This cover closes the electronics housing on the forearm of a force-feedback glove against dust, sweat and knocks, and comes off for service; 50 are needed a year. Measured from the wrist's centre, x toward the elbow and z up, it drops over a base that brings both end walls, with flat flanks under a crowned top: at x = 14 mm their half width is 30.9 at z = 14 and 27.1 at z = 39.6, with the crown at 46.4; at x = 137 it is 36.9 at z = 14 and 32.6 at z = 47.6, with the crown at 56.4. It stands on a ledge at z = 14 whose half width grows from 32 to 38, and 1.7 mm thread-forming screws enter the base square to both flanks at x = 24 and 130, z = 18.

The base already has end walls, so the cover can be a plain tunnel, open at both ends and below. The flanks spread downward, which lets it drop straight on. I loft it between the two end sections with a 1.5 mm wall and leave 0.15 mm to the base at the foot. Outside it is then 65 mm wide in front and 77 behind, and its lower edge lands on the ledge.

At 50 a year a mould for this tapered, crowned shape would not pay, so it is printed in PA12 and painted gloss white, which also makes it easy to wipe. The shoulders are rounded to 4 mm outside, as sleeves and hands brush past them. Four 1.9 mm holes clear the screws. They are drawn square to the leaning, tapering flanks, so that the heads sit flat.

The model, in build123d:

```python
"""Forearm cover."""

from build123d import *

HOUSING_FRONT, HOUSING_REAR, HOUSING_LOW, HOUSING_T, SHOULDER_R = (14, 32.5, 28.5, 41, 48), (137, 38.5, 34, 49, 58), 14, 1.5, 4
COVER_SCREWS, COVER_SCREW_Z = (24, 130), 18
CLEAR = {1.6: 1.8, 1.7: 1.9, 2.2: 2.4}


def housing_row(x):
    share = (x - HOUSING_FRONT[0]) / (HOUSING_REAR[0] - HOUSING_FRONT[0])
    return tuple(a + (b - a) * share for a, b in zip(HOUSING_FRONT, HOUSING_REAR))


def crowned(row, wall=0, low=HOUSING_LOW):
    """Two flat flanks under a crowned top."""
    x, below, above, flank, crown = row
    foot = below + (below - above) * (HOUSING_LOW - low) / (flank - HOUSING_LOW) - wall
    with BuildSketch(Plane.YZ.offset(x)) as section:
        with BuildLine():
            Polyline((above - wall * 0.85, flank - wall * 0.85), (foot, low), (-foot, low), (wall * 0.85 - above, flank - wall * 0.85))
            ThreePointArc((wall * 0.85 - above, flank - wall * 0.85), (0, crown - wall), (above - wall * 0.85, flank - wall * 0.85))
        make_face()
        fillet(section.vertices().group_by(Axis.Y)[-1], SHOULDER_R - wall * 0.8)
    return section.sketch


def cover_screw_places():
    """On the flanks, z outward."""
    places = []
    for x in COVER_SCREWS:
        _, below, above, flank, _ = housing_row(x)
        y = below - (below - above) * (COVER_SCREW_Z - HOUSING_LOW) / (flank - HOUSING_LOW)
        taper = (HOUSING_REAR[1] - HOUSING_FRONT[1]) / (HOUSING_REAR[0] - HOUSING_FRONT[0])
        places += [Location(Plane((x, side * y, COVER_SCREW_Z), z_dir=(-taper, side, (below - above) / (flank - HOUSING_LOW)))) for side in (-1, 1)]
    return places


with BuildPart() as cover:
    loft([crowned(HOUSING_FRONT), crowned(HOUSING_REAR)])
    loft([crowned(housing_row(x), HOUSING_T, HOUSING_LOW - 1) for x in (HOUSING_FRONT[0] - 1, HOUSING_REAR[0] + 1)], mode=Mode.SUBTRACT)
    with Locations(cover_screw_places()):
        Cylinder(CLEAR[1.7] / 2, 6, mode=Mode.SUBTRACT)

result = cover.part
```
